Job: cover one deck post of a racing quadcopter and shield the rear edge of the camera's side plate next to it from side knocks. One per craft, 100 a year.

Datum: the post's axis at the lower deck's upper face, x forward, y left; this post is on the craft's right. The post is 5 mm across and 30 mm high, and the upper deck must seat on it, not on your part. The side plate fills the 30 mm between the decks, starts at x = 5 and runs forward; its outer face is at y = -1.5. Supply wires pass behind the post, so stay within 4.5 mm of the axis there. A propeller sweeps past 16.6 mm from the axis, 17 to 25 mm up. The part slides on from above before the upper deck is fitted. Elastic filament is not available.

I print it upright in PETG as a tube with a fin, which needs no mould and no support.

The bore is 5.4 mm, 0.2 mm clear all round the post. The tube is 8.6 mm outside for the lower 21 mm, which gives 1.6 mm of wall and passes the wires, then narrows to 7.4 mm. It is 29.8 mm high, so the deck rests on the post.

The fin is 1.6 mm thick and lies 0.2 mm outside the side plate. It reaches x = 14, covering the plate's first 9 mm at the foot, and its front curves back to x = 7 at the top, where it still covers 2 mm. It is as high as the tube, 29.8 mm, and so shields the plate's rear edge to within 0.2 mm of the upper deck. A fin that curved down from 21 mm, where the tube narrows, would be only 20 mm high at that edge and leave its top 10 mm bare. The side plate stops it from turning inward, but nothing rigid stops it from turning outward. Its farthest corner is 14.4 mm from the axis, so even then it stays out of the propeller's sweep.

The part in CadQuery (millimetres):

```python
"""Post sleeve right."""

import cadquery as cq

TOP_T = 2
POST_D, POST_H, POST_Y = 5, 30, 13.5
WALL, PRINT_PLAY = 1.6, 0.2
SLEEVE_D, POST_BORE = 8.6, POST_D + 2 * PRINT_PLAY
SLEEVE_H = POST_H - PRINT_PLAY  # the top plate seats on the posts, not on the prints
STEP_H, NECK_D = 21, 7.4  # the tube narrows here
FIN_L, FIN_TOP_L = 14, 7  # the fin's reach at the foot and at the top
EYE_W = 26
CHEEK_Y = EYE_W / 2 + TOP_T / 2

neck = cq.Workplane("XY").circle(NECK_D / 2).extrude(SLEEVE_H)

fin = (
    cq.Workplane("XZ")
    .workplane(offset=CHEEK_Y + TOP_T / 2 + PRINT_PLAY - POST_Y)  # the fin lies against the cheek
    .moveTo(2, SLEEVE_H)
    .lineTo(2, 0)
    .lineTo(FIN_L, 0)
    .lineTo(FIN_L, 6)
    .threePointArc((FIN_L - 1.5, 16), (FIN_TOP_L, SLEEVE_H))  # covers the cheek's rear edge to the top
    .close()
    .extrude(WALL)
)

bore = cq.Workplane("XY").circle(POST_BORE / 2).extrude(POST_H)

result = (
    cq.Workplane("XY")
    .circle(SLEEVE_D / 2)
    .extrude(STEP_H)
    .faces(">Z")
    .edges()
    .chamfer(0.4)
    .union(neck)
    .union(fin)
    .cut(bore)
)
```
